- Throttles R404A between a filter drier and the first cooling coil of a freezer aimed at −40 °C. The compressor takes 450 W and the charge is 250 g. Nearly the whole pressure drop of the circuit falls across this part.
- Datum: the mouth of the drier's outlet, which faces the rear. Its hole is 2.1 mm wide and 15 mm deep.
- The coil's inlet piece also faces the rear, 415 mm left, 154 mm forward and 648 mm up. Its 2.1 mm hole is 11 mm long and opens into the coil.
- The suction line, 9.52 mm across, brings back cold vapour. Its upright stretch stands 435 mm left and 72 mm forward, straight from 114 to 851 mm up.
- A rubber cradle with a 2 mm slit stands 215 mm left and 28 mm behind, level with the datum.
- The rear panel is 51 mm behind the datum.
- Joints must stay tight under refrigerant pressure. 200 a year.

The two 2.1 mm holes set the outside at 2 mm. The bore and the length are what throttle. I choose copper tube with a 0.55 mm wall, so 0.9 mm bore, and the route makes it about 1.3 m long. Whether that suits the compressor is an estimate: length and charge are to be trimmed on the first machine.

From the drier it runs left through the cradle, which holds the long level run near its middle. It then turns forward and climbs against the suction line, with centres (9.52 + 2) / 2 = 5.76 mm apart, so the two tubes touch. They are soldered together over about 520 mm. The cold vapour cools the liquid there, and less of it flashes to gas before it reaches the coil.

The upper end goes right through the inlet piece and 4 mm beyond, which keeps braze metal away from the small bore. At the drier it enters by 19 mm, so that this end also stands 4 mm beyond its hole. With an entry of only 8 mm it would stop inside the 15 mm deep hole, 7 mm short of the drier's inside, and braze metal drawn along the hole could block the bore. All bends have a 10 mm radius.

CAD program (build123d, mm):

```python
"""Capillary. The origin is its end inside the drier, 19 mm forward of the outlet's mouth; x points right, y to the rear, z up."""

from math import radians, tan
from build123d import *

Y = Vector(0, 1, 0)
O = (0, 0, 0)
CUT = Mode.SUBTRACT
FLOOR = 132
SHELF_X = -185
SHELF_Z = 814
COIL_D = 8
LINE_D = 9.52
CAPILLARY_D = 2
CAPILLARY_WALL = 0.55
LAP = 8
CAPILLARY_R = 10
STUB_Y = 360
RISER_Y = 445
FEED_X = SHELF_X + 20
COIL_Z = SHELF_Z + COIL_D / 2
CONDENSER = Vector(250, 270, FLOOR)
COLD_END = CONDENSER + (0, 195, 38)
DRIER_L = 60
DRIER_LAP = 19  # through the drier's 15 mm deep hole and 4 mm beyond, clear of the braze metal
CAPILLARY_X = SHELF_X + (LINE_D + CAPILLARY_D) / 2
CAPILLARY_Y = 545
CAPILLARY = [COLD_END + Y * (DRIER_L - LAP - DRIER_LAP), *[(x, CAPILLARY_Y, COLD_END.Z) for x in (COLD_END.X, CAPILLARY_X)],  # the suction line cools its riser
             *[(CAPILLARY_X, RISER_Y, z) for z in (COLD_END.Z, COIL_Z)], (FEED_X, 415, COIL_Z), (FEED_X, STUB_Y - 12, COIL_Z)]
path = CAPILLARY
d = CAPILLARY_D
wall = CAPILLARY_WALL
bend = CAPILLARY_R

points = [Vector(p) - Vector(path[0]) for p in path]
with BuildPart() as p:
    with BuildLine() as line:
        start = points[0]
        for a, b, c in zip(points, points[1:], points[2:]):
            into, out = (b - a).normalized(), (c - b).normalized()
            lead = bend * tan(radians(into.get_angle(out) / 2))
            if (b - into * lead - start).length > 0.01:
                Line(start, b - into * lead)
            start = b + out * lead
            TangentArc(b - into * lead, start, tangent=into)
        Line(start, points[-1])
    with BuildSketch(Plane(O, z_dir=points[1])):
        Circle(d / 2)
        if wall:
            Circle(d / 2 - wall, mode=CUT)
    sweep(path=line.wire())

result = p.part
```
